Under the hub of a faucet lever is a hole through which the fitter reaches the fixing screw. It needs closing.

- Hole: 5.5 mm across, through a chromed metal wall 1.4 mm thick. The outside of the wall is curved, with a radius of about 22 mm.
- Free depth behind the wall: 9 mm, then the boss that holds the screw.
- It is pushed in by thumb, stays in through daily use and cleaning, and comes out again for service without marking the chrome.
- It is seen only from below and should stand out as little as possible, 2 mm at most.
- Splashes, soap, up to 70 °C. 30,000 a year.

Soft TPE suits a part that is pushed in by thumb and must not scratch chrome. It is injection moulded in one piece.

The stem is 5.8 mm across in a 5.5 mm hole, so it sits tight. A bead 6.2 mm across, 1.8 mm behind the head, lies just past the 1.4 mm wall and snaps in behind it. The bead is small enough to strip from the mould without slides, and the stem tapers beyond it to find the hole.

The stem is hollow, with a 3.4 mm bore, so it can give as the bead passes. At 3.2 mm long it stays well clear of the boss.

A head 7.5 mm across and 1 mm thick covers the edge of the hole. Its rounded rim leaves a little for a fingernail to catch.

CAD program (CadQuery, mm):

```python
"""Plug."""

import cadquery as cq

LEAD_IN = 0.3
PLUG_D = 5.8
PLUG_BORE = 3.4
PLUG_L = 3.2
PLUG_BEAD, PLUG_BEAD_Z, PLUG_HEAD_D, PLUG_HEAD_T = 6.2, 1.8, 7.5, 1


def turned(*points):
    """A solid of revolution about z, from an outline of (diameter, z) points."""
    return (
        cq.Workplane("XZ")
        .polyline([(d / 2, z) for d, z in points])
        .close()
        .revolve(360, (0, 0, 0), (0, 1, 0))
    )


plug = turned((0, -PLUG_HEAD_T), (PLUG_HEAD_D, -PLUG_HEAD_T), (PLUG_HEAD_D, 0), (PLUG_D, 0), (PLUG_D, PLUG_BEAD_Z - LEAD_IN),
              (PLUG_BEAD, PLUG_BEAD_Z), (PLUG_D - 2 * LEAD_IN, PLUG_L), (PLUG_BORE, PLUG_L), (PLUG_BORE, 0.2), (0, 0.2))
plug = plug.faces("<Z").edges().fillet(0.6)

result = plug
```
